Holds a motor in line with a belt pulley, and leaves room for the coupling between them.

Datum: the side face of the pulley's housing, and the pulley axis.
- Housing: a 28 H7 bore, free for 2.1 mm depth. M4 threads on 40 (along the rail) × 25 (upright). The face reaches 26 mm above the axis and 28 below.
- Pulley shaft: 10 mm, standing out 25.
- Coupling: 32 mm across, from 12 to 53 mm out. Its clamp screws must be reached with a key after assembly.
- Motor plate: its face lies 54 mm out. M4 screws on 24 × 44 (upright), and two 3 mm dowels, 22 above and below the axis.
- Load: 2.0 N·m of torque, reversing; a 1.05 kg motor with its centre about 100 mm out.
- Table: 30 mm below the axis.
- 400 a year.

Alignment matters most here, since the coupling has only one thin diaphragm to make up for errors. A spigot of 27.95 mm, 1.8 mm long, centres the mount in the housing's bore and stops short of whatever lies 2.1 mm down. Two 3 mm dowel holes place the motor plate.

The body is milled from 6061 bar: a 6 mm base, 50 × 52 mm, and two webs, 41 mm wide and 8 mm thick, above and below the coupling. The webs stand 36 mm apart and clear the coupling by 2 mm. Both sides stay open for the key.

The motor's weight makes about 1 N·m at the base. Over webs 44 mm apart, that is only 23 N of pull and push. The base screws' heads end 10 mm out, 2 mm before the coupling. A 20 mm bore lets the shaft through, and the web ends have M4 threads 10 mm deep.

The model, in FreeCAD:

```python
"""Motor mount. z along the shaft, from the housing's side face; the webs lie above and below the coupling."""

import FreeCAD as App
import Part
from FreeCAD import Vector

PITCH = {3: 0.5, 4: 0.7, 5: 0.8}
CLEARANCE = {3: 3.4, 4: 4.5, 5: 5.5}
DRILL_POINT = 0.3               # of the diameter, at 118 degrees
SIDE_HOLES = (40, 25)           # M4, about the pulley axis
BEARING_D = 28
MOUNT_L, MOUNT_H, MOUNT_W, MOUNT_BASE_W, MOUNT_BASE_T, MOUNT_WEB, MOUNT_R = 54, 52, 41, 50, 6, 8, 1
MOUNT_BORE, SPIGOT_D, SPIGOT_L = 20, BEARING_D - 0.05, 1.8
WEB_Y = (MOUNT_H - MOUNT_WEB) / 2
WEB_SCREW_SPAN = 24
WEB_THREAD = 10
DOWEL_D = 3
DOWEL_DEPTH = 6
SIDES = (-1, 1)


def grid(spans):
    return [(i * spans[0] / 2, j * spans[1] / 2) for i in SIDES for j in SIDES]


def bored(d, depth, top):
    return [Part.makeCylinder(d / 2, depth, top - Vector(0, 0, depth))]


def drilled(d, depth, top):
    point = DRILL_POINT * d
    return bored(d, depth, top) + [Part.makeCone(0, d / 2, point, top - Vector(0, 0, depth + point))]


def drill_depth(size, thread):
    return thread + 3 * PITCH[size]


def tapped(size, thread, top):
    """A blind thread, with the core hole three pitches deeper."""
    return bored(size, thread, top) + drilled(size - PITCH[size], drill_depth(size, thread), top)


WEB_SCREWS = grid((WEB_SCREW_SPAN, 2 * WEB_Y))
DOWELS = [(0, s * WEB_Y) for s in SIDES]

base = Part.makeBox(MOUNT_BASE_W, MOUNT_H, MOUNT_BASE_T, Vector(-MOUNT_BASE_W / 2, -MOUNT_H / 2, 0))
corners = [e for e in base.Edges if abs(e.CenterOfMass.z - MOUNT_BASE_T / 2) < 1e-6]
base = base.makeFillet(MOUNT_R, corners)

webs = [Part.makeBox(MOUNT_W, MOUNT_WEB, MOUNT_L - MOUNT_BASE_T,
                     Vector(x - MOUNT_W / 2, y - MOUNT_WEB / 2, MOUNT_BASE_T))
        for x, y in DOWELS]

spigot = Part.makeCylinder(SPIGOT_D / 2, SPIGOT_L, Vector(0, 0, -SPIGOT_L))
spigot = spigot.makeChamfer(0.3, [min(spigot.Edges, key=lambda e: e.CenterOfMass.z)])

mount = base.multiFuse(webs + [spigot]).removeSplitter()

holes = bored(MOUNT_BORE, MOUNT_BASE_T + SPIGOT_L, Vector(0, 0, MOUNT_BASE_T))
for x, y in grid(SIDE_HOLES):
    holes += bored(CLEARANCE[4], MOUNT_BASE_T, Vector(x, y, MOUNT_BASE_T))
for x, y in WEB_SCREWS:
    holes += tapped(4, WEB_THREAD, Vector(x, y, MOUNT_L))
for x, y in DOWELS:
    top = Vector(x, y, MOUNT_L)
    holes += bored(DOWEL_D - 0.02, DOWEL_DEPTH, top)
    holes += drilled(DOWEL_D - 0.2, DOWEL_DEPTH + 1, top)

for hole in holes:
    mount = mount.cut(hole)

result = mount.removeSplitter()
Part.show(result)
```
